The robot's left arm is a toy claw that a child turns endlessly, with clicks. Distances are outwards from the toy's mid-plane, along the shoulder's axis.

The body closes round the arm in two halves, with 18.4 mm bearing holes. Between two of its walls is a pocket from 44.35 to 49.65 mm, with a free radius of 13. In the pocket lies a flat acetal leaf, 5 mm wide, held 24 mm apart, its face 11.1 mm from the axis; it should make twelve clicks a turn. Nothing may reach further in than 41.5. The body's skin ends at 69 up to 13 mm from the axis, and swells to 70.2 by 22 mm from it.

Outside the skin, stay within 19 mm of the axis at 69 mm, rising evenly to 22 from 84 mm outwards, so the claw passes under the head however that is turned, and within 119 mm of the mid-plane, where the wheels end. The arm is seen mostly from the front. It must take a 90 N pull outwards, and drops. Make it for 300,000 toys a year.

Jaws that move would pinch, so the claw is one fixed shape in ABS: a large upper jaw, a small lower one and a round knuckle. It starts at 69.6 mm and ends at 98.8, 23 mm deep plus 2 mm for the knuckle, with edges rounded to 1.4 mm. Its heel is rounded off and so clears the body's swell: 16 mm from the axis it starts at about 72.

Solid jaws of that depth would sink in the mould. They are hollow from behind, which leaves a 2 mm front skin where people look. The journal is 18 mm across, hollowed to 14.6 by a slide from its inner end. Its ring of 87 mm² carries 90 N at about 1 MPa.

A twelve-sided wheel, 4.6 mm wide, sits in the 5.3 mm pocket. Its flats are 11.6 mm from the axis, about 0.45 mm past the leaf's face, and its corners at 12 mm are nearly 0.9 past it. The leaf first lifts the journal through its 0.2 mm of play, so the flats bend it by about 0.25 mm at rest and the corners by about 0.65: that gives the clicks. The flats also stand 2.4 mm proud of the bearing hole, so the body traps the arm without a screw.

The part in CadQuery (millimetres):

```python
"""Left claw. About its shoulder's axis, which is x. It is hollow from behind."""

import math
import cadquery as cq

THIN = 2
DRAFT, FINE = 1, 0.6  # degrees, on skins and on ribs and bores
CLICKS, CLICK_R = 12, 12  # flats of a click wheel, radius over its corners
ARM_D = 18
CLAW_X = 69.6
CLAW_DEPTH = 23
CLAW_DROP = 2
CLAW_EDGE = 1.4
ARM_X, ARM_WHEEL_X = 42.5, (44.7, 49.3)  # inner end and click wheel


def tan(degrees):
    return math.tan(math.radians(degrees))


def across(axis, at):
    """The workplane square to an axis: its coordinates are (y, z) for X and (x, z) for Y."""
    if axis == "X":
        return cq.Workplane("YZ", origin=(at, 0, 0))
    return cq.Workplane("XZ", origin=(0, at, 0))


def rect(x0, x1, y0, y1, r=0):
    return [(x0, y0, r), (x1, y0, r), (x1, y1, r), (x0, y1, r)]


def placed(corners, at):
    return [(x + at[0], y + at[1], r) for x, y, r in corners]


def corners_of(corners):
    """Each corner of a closed outline with the directions into and out of it, and its radius."""
    points = [cq.Vector(x, y) for x, y, _ in corners]
    for k, p in enumerate(points):
        yield p, (p - points[k - 1]).normalized(), (points[(k + 1) % len(points)] - p).normalized(), corners[k][2]


def inset(corners, by):
    """An anticlockwise outline moved inward; its radii follow."""
    moved = []
    for p, a, b, r in corners_of(corners):
        q = p + cq.Vector(-a.y - b.y, a.x + b.x) * (by / (1 + a.dot(b)))
        moved.append((q.x, q.y, r and max(r - math.copysign(1, a.cross(b).z) * by, 0.2)))
    return moved


def outline(sketch, corners):
    """A closed wire on a workplane from corners (x, y, radius)."""
    for k, (p, a, b, r) in enumerate(corners_of(corners)):
        half = math.acos(max(-1, min(1, a.dot(b)))) / 2
        reach = r * math.tan(half)
        start = p - a * reach
        sketch = sketch.lineTo(start.x, start.y) if k else sketch.moveTo(start.x, start.y)
        if r:
            middle = p + (b - a).normalized() * (r / math.cos(half) - r)
            sketch = sketch.threePointArc(middle, p + b * reach)
    return sketch.close().val()


def prism(axis, corners, start, end, draft=DRAFT):
    """An extrusion along an axis that has its outline at start, and narrows toward end by the draft."""
    far = inset(corners, abs(end - start) * tan(draft))
    wires = [outline(across(axis, start), corners), outline(across(axis, end), far)]
    return cq.Workplane(obj=cq.Solid.makeLoft(wires, True))


def pin(axis, spot, d, start, end, draft=FINE):
    """A round boss or hole along an axis, d across at start and narrowing toward end like a prism."""
    length = abs(end - start)
    a, b = (across(axis, at).plane.toWorldCoords(spot) for at in (start, end))
    return cq.Workplane(obj=cq.Solid.makeCone(d / 2, d / 2 - length * tan(draft), length, a, b - a))


CLAW = [(29.2, 4.2, 1.7), (29.2, 20.5, 14.5), (0, 20.5, 14.5), (0, -10.5, 12), (19, -10.5, 9), (25.6, -2.4, 1.7), (20, -2.2, 2), (17, -4.4, 3.5), (11.5, -3.5, 3), (11.5, 7, 4.5), (18, 7, 4), (21, 4.2, 2)]
UPPER_JAW = [(27, 6.5, 0.5), (27, 18.3, 11), (2.2, 18.3, 12), (2.2, 5.3, 0.5), (9.3, 5.3, 0.5), (10.5, 9.1, 3), (18.8, 9.1, 5), (21.8, 6.5, 1)]
LOWER_JAW = [(4.4, -5, 0.5), (7.5, -8.8, 4), (17.8, -8.8, 3), (20, -6.1, 0.5), (16, -6.1, 3), (11, -5, 3)]
HEEL = (CLAW_X, -CLAW_DROP)
KNUCKLE, KNUCKLE_D = (CLAW_X + 5.8, -CLAW_DROP), 10.4

front, back = -CLAW_DEPTH / 2, CLAW_DEPTH / 2
claw = prism("Y", placed(CLAW, HEEL), 0, front).union(prism("Y", placed(CLAW, HEEL), 0, back))
claw = claw.faces("<Y or >Y").edges().fillet(CLAW_EDGE)
claw = claw.union(pin("Y", KNUCKLE, KNUCKLE_D, front + THIN, front - 2, 5))
claw = claw.faces("<Y").edges().fillet(1)
claw = claw.union(across("X", ARM_X).circle(ARM_D / 2).extrude(KNUCKLE[0] - 0.5 - ARM_X))

wheel = (
    across("X", ARM_WHEEL_X[0])
    .transformed(rotate=(0, 0, 180 / CLICKS))
    .polygon(CLICKS, 2 * CLICK_R)
    .extrude(ARM_WHEEL_X[1] - ARM_WHEEL_X[0])
)
sides = rect(*ARM_WHEEL_X, -ARM_D, ARM_D)
wheel = wheel.intersect(prism("Y", sides, 0, -ARM_D).union(prism("Y", sides, 0, ARM_D)))
claw = claw.union(wheel)

for jaw in (UPPER_JAW, LOWER_JAW):
    claw = claw.cut(prism("Y", placed(jaw, HEEL), back, front + THIN, FINE))
claw = claw.cut(pin("Y", KNUCKLE, KNUCKLE_D - 3.6, back, front))
claw = claw.cut(pin("X", (0, 0), ARM_D - 3.4, ARM_X, CLAW_X - 0.1))

result = claw
```
